The speed controller of a drone motor lies in an open metal tub under the motor, and one end of the tub sticks out from beneath it. Cover that end against spray and knocks. The controller itself is potted, so a watertight seal isn't needed.

Origin: the motor's axis, at the level of the tub's rim; x points out along the arm, so the open end is at negative x. The tub there is 64 mm wide and ends at x -96. Two capacitors, 15 mm across, stand at x -80, y ±8, and rise 10 mm above the rim. Threaded M3 bosses are at x -58, y ±26. The motor's fixed flange is 100 mm across and sits on the rim. From 13 mm up, a spinning can of 104 mm turns above it, and the propeller sweeps 45 mm up. Quantity: 12,000 a year.

Only the capacitors need height, so the hood is a low box over them and a thin plate everywhere else.

The box covers x -96 to -64 over the full 64 mm width and stands 14 mm above the rim. Its ceiling is at 12 mm, 2 mm over the capacitors. It stays 12 mm from the spinning can and far below the propeller. The walls are about 2.2 mm thick and lean 4°, and the edges above the rim are rounded.

From the box a 2 mm plate runs on toward the motor, under the can. It is cut to a 100.6 mm circle, so it closes up to the motor's flange with 0.3 mm to spare. Two 3.4 mm holes take the screws, outside the box where a driver reaches them.

I mould it in glass-filled nylon, which stands the warmth of the tub and the chemicals. The shape leaves a two-part mould straight, without slides.

The part in FreeCAD (millimetres):

```python
"""Controller hood. The tub's rim lies at z = 42 here, not at 0; x and y are as in the brief."""

import math
import FreeCAD as App
import Part
from FreeCAD import Vector

CLEAR_3 = 3.4
MOUNT_RIM = 42
MOUNT_NECK = 32
MOUNT_FROM = -96
BASE_D = 100
HOOD_SCREWS = [(-58, -26), (-58, 26)]


def tan(degrees):
    return math.tan(math.radians(degrees))


def rectangle(x0, x1, y0, y1, z):
    return Part.makePolygon([Vector(x0, y0, z), Vector(x1, y0, z), Vector(x1, y1, z), Vector(x0, y1, z), Vector(x0, y0, z)])


def prism(x0, x1, y0, y1, z0, z1, draft):
    """A rectangle at z0 drawn out to z1; it narrows on the way by draft."""
    step = abs(z1 - z0) * tan(draft)
    near = rectangle(x0, x1, y0, y1, z0)
    far = rectangle(x0 + step, x1 - step, y0 + step, y1 - step, z1)
    return Part.makeLoft([near, far], True, True)


HOOD_TO, HOOD_TOP, HOOD_PLATE = -64, 56, 2


def hood_hollow():
    return prism(MOUNT_FROM + 2.2, HOOD_TO - 2.2, 2.2 - MOUNT_NECK, MOUNT_NECK - 2.2, MOUNT_RIM, HOOD_TOP - 2, 4)


def make_controller_hood():
    hood = prism(MOUNT_FROM, HOOD_TO, -MOUNT_NECK, MOUNT_NECK, MOUNT_RIM, HOOD_TOP, 4)
    hood = hood.makeFillet(2.5, [e for e in hood.Edges if e.CenterOfMass.z > MOUNT_RIM + 1])
    plate = Part.makeBox(-36 - (HOOD_TO - 3), 2 * MOUNT_NECK, HOOD_PLATE, Vector(HOOD_TO - 3, -MOUNT_NECK, MOUNT_RIM))
    hood = hood.fuse(plate).removeSplitter()
    hood = hood.cut(hood_hollow())
    hood = hood.cut(Part.makeCylinder((BASE_D + 0.6) / 2, HOOD_TOP - MOUNT_RIM + 1, Vector(0, 0, MOUNT_RIM - 1)))
    for x, y in HOOD_SCREWS:
        hood = hood.cut(Part.makeCylinder(CLEAR_3 / 2, 4, Vector(x, y, MOUNT_RIM - 1)))
    return hood.removeSplitter()


result = make_controller_hood()
Part.show(result)
```
